Under the head of an electronic drum pad, this plate turns a stroke of up to 50 N into bending that a 27 mm piezo disc, bonded under its centre, can sense. Three foam columns of 18 mm press on it from above at a radius of 32 mm, and three soft pads of 18 mm carry it from below at a radius of 58 mm, each midway between two columns. It lies inside a ring of 244 mm, fingers can reach its edge through openings below, and 40,000 are made a year for indoor use.

Because the columns press well inside the pads, any stroke bends the plate down in the middle, where the disc sits. The plate must be springy and cheap to repeat, so it is blanked in one stroke from 1 mm galvanised steel DX51D.

A triangle puts material only where something rests. Its corners are rounded to 14 mm about the centres of the pads, which leaves 5 mm of steel round each. The straight sides pass 43 mm from the centre. The columns reach out to 41 mm, so each stands fully on the plate with 2 mm to spare. A full disc that held the same pads would add steel between the corners, which stiffens the plate and carries nothing.

There are no holes or bends: the pads, the columns and the disc are all stuck on. Tumbling takes the burr off the edge, since a finger can touch it.

The part in FreeCAD (millimetres):

```python
"""Sensor plate. It floats on a pad at each corner and carries the head's disc."""

import math

import FreeCAD as App
import Part
from FreeCAD import Vector

POST_R = 58
COLUMNS = 3
PLATE_T, PLATE_CORNER = 1, 14

radius = POST_R + 2 * PLATE_CORNER
angles = [2 * math.pi * i / COLUMNS for i in range(COLUMNS)]
points = [Vector(radius * math.cos(a), radius * math.sin(a), 0) for a in angles]

outline = Part.makePolygon(points + [points[0]])
plate = Part.Face(outline).extrude(Vector(0, 0, PLATE_T))

upright_edges = [e for e in plate.Edges if e.BoundBox.ZLength > PLATE_T / 2]
result = plate.makeFillet(PLATE_CORNER, upright_edges)

Part.show(result)
```
